Each rear caster of a patrol robot swivels on an upright 12 mm pin. This part holds the pin's two ball bearings in the chassis floor; with two casters we need 200 a year.

Take heights from the floor's underside. The floor is 6 mm aluminium with a 40.2 mm hole, and four countersunk M5 holes on a 54 mm circle, open to below. The bearings are 12 × 32 × 10. The lower one starts at height 0, where the caster's collar presses up against its inner ring; the upper one lies at 22 to 32, under the pin's nut. A plastic shell is later lowered past with a 76 mm hole.

The wheel pushes up with 375 N on a bad kerb, 63 mm beside the pin's axis, while 100 N act sideways at the ground, 172 mm below. Spray comes from below.

The two loads tilt the pin. Together they put about 2 kN on the lower bearing, with 22 mm between the bearings' middles; such a bearing stands about 3 kN.

The housing is round, so I turn it from 6061-T6 and anodise it. A 39.9 spigot centres it in the floor's hole, and a flange 66 across and 10 thick lies on the floor's top. The kerb load pushes up, so four M5 screws from below hold the flange down, in threads through its full thickness.

The bearing seats are 31.99, a light press fit, one open to each end. Between them a web with a 27 mm bore stops both outer rings, and it takes the upward push from the lower one. Above the flange a 42 mm boss leaves 5 mm of wall round the upper bearing. At 66 mm the whole part passes the shell's hole.

Fitted dry, the housing would let spray into the chassis: through the 0.15 mm gap round the spigot and under the flange, up the four open threads, and through the bearings if they were open ones. So I have the whole underside of the flange bedded in a sealant that doesn't set, and the screws put in with medium threadlocker, which fills their threads. Both bearings are bought with rubber seals, as 6201-2RS; they are no larger than open ones, so their seats stay as they are.

The model, in CadQuery:

```python
"""Swivel housing; its flange is bedded in sealant on the floor."""

import cadquery as cq

SEAT = {19: 18.99, 28: 27.99, 32: 31.99, 47: 46.99, 62: 61.99}  # seats of the bearings' outer rings, M7

FLOOR_T = 6

flange = (
    cq.Workplane("XY", origin=(0, 0, FLOOR_T))
    .circle(66 / 2)
    .extrude(16 - FLOOR_T)
    .edges("%CIRCLE")
    .chamfer(0.5)
    .faces(">Z")
    .workplane()
    .polarArray(54 / 2, 45, 360, 4)
    .hole(5)  # M5 right through; the screws' threadlocker keeps the spray out
)

neck = (
    cq.Workplane("XY", origin=(0, 0, 16))
    .circle(42 / 2)
    .extrude(32 - 16)
    .faces(">Z")
    .edges()
    .chamfer(1)
)

result = (
    cq.Workplane("XY")
    .circle(39.9 / 2)
    .extrude(FLOOR_T)
    .union(flange)
    .union(neck)
    .faces(">Z")
    .workplane()
    .cboreHole(27, SEAT[32], 32 - 22)
    .faces("<Z")
    .workplane()
    .hole(SEAT[32], 10)
    .faces("<Z")
    .edges()
    .chamfer(0.5)
    .faces(">Z")
    .edges(cq.selectors.RadiusNthSelector(0))
    .chamfer(0.5)
)
```
